- Job: pass about 120 W from a hot copper plate into air that a blower draws through.
- Datum: centre of the plate's flat top; the plate is 120 mm long in y.
- A flat steel roof rests on the part, 8.2 mm above the plate. It has a round opening, 58 mm across, over the centre.
- Air enters at both ends, y = ±60, and leaves upwards through the opening. The blower gives about 280 Pa.
- Neighbours leave a width of 37.4 mm, centred.
- The plate is up to about 80 °C and can be soldered, but not brazed.
- Material is dear: little of it may end as scrap.
- 20,000 a year.

Heat has to climb only 8.2 mm, so thin copper will do: 0.2 mm strip at 0.9 pitch leaves air gaps of 0.7. Forty-one fins make a stack 36.2 wide, with about 0.067 m² of surface.

I stamp them from strip, since cutting such gaps from solid copper would turn most of the block into chips. Each fin has a flange folded over to the next at its foot, and two more near the top, 37.5 to 43.5 mm from the middle. The flanges set the pitch, and the feet together form a floor to solder to the plate.

Air from both ends must turn upwards in the middle. There the fins are sunk by 3 mm, from ±29 at the top, which is the opening's edge, to ±24 at the floor. That leaves a plenum under the blower and 5.2 mm of fin below it. The upper corners at the ends are rounded by 3 mm.

CAD program (FreeCAD, mm):

```python
"""Centre fins.

x runs along the air's way, which is the brief's y; y points up from the plate.
The stack grows along z, the brief's x, from 0 to 36.2, so the brief's datum is at (0, 0, 18.1).
"""

import FreeCAD as App
import Part
from FreeCAD import Vector

LENGTH = 120
FIN_T, FIN_PITCH, FIN_H, FIN_R = 0.2, 0.9, 8.2, 3
CENTRE_FINS = range(-20, 21)
BAND_FROM, BAND_TO, BAND_DEEP = 37.5, 43.5, 0.5  # the top flanges
SUNK_TOP, SUNK_FLOOR, SUNK_DEEP = 29, 24, 3  # the plenum under the blower

BAND_Y, SUNK_Y = FIN_H - BAND_DEEP, FIN_H - SUNK_DEEP
BAND = [(BAND_TO, FIN_H), (BAND_TO, BAND_Y), (BAND_FROM, BAND_Y), (BAND_FROM, FIN_H)]
ROUND_END = [(LENGTH / 2, 0), (LENGTH / 2, FIN_H)]
SUNK = [(SUNK_TOP, FIN_H), (SUNK_FLOOR, SUNK_Y)]
CENTRE_HALF = ROUND_END + BAND + SUNK
CENTRE_FIN = CENTRE_HALF + [(-x, y) for x, y in reversed(CENTRE_HALF)]

outline = Part.makePolygon([Vector(x, y, 0) for x, y in CENTRE_FIN + CENTRE_FIN[:1]])
fin = Part.Face(outline).extrude(Vector(0, 0, FIN_T))
top_corners = [
    edge
    for edge in fin.Edges
    if all(
        abs(abs(v.X) - LENGTH / 2) < 1e-6 and abs(v.Y - FIN_H) < 1e-6
        for v in edge.Vertexes
    )
]
fin = fin.makeFillet(FIN_R, top_corners)
fins = [fin.translated(Vector(0, 0, k * FIN_PITCH)) for k in range(len(CENTRE_FINS))]

# The edges that are folded over to the next fin: the foot, and the floor of each band
stack_height = (len(CENTRE_FINS) - 1) * FIN_PITCH + FIN_T
foot = Part.makeBox(LENGTH, FIN_T, stack_height, Vector(-LENGTH / 2, 0, 0))
bands = [
    Part.makeBox(BAND_TO - BAND_FROM, FIN_T, stack_height, Vector(x, BAND_Y - FIN_T, 0))
    for x in (-BAND_TO, BAND_FROM)
]

result = foot.multiFuse(fins + bands).removeSplitter()
Part.show(result)
```
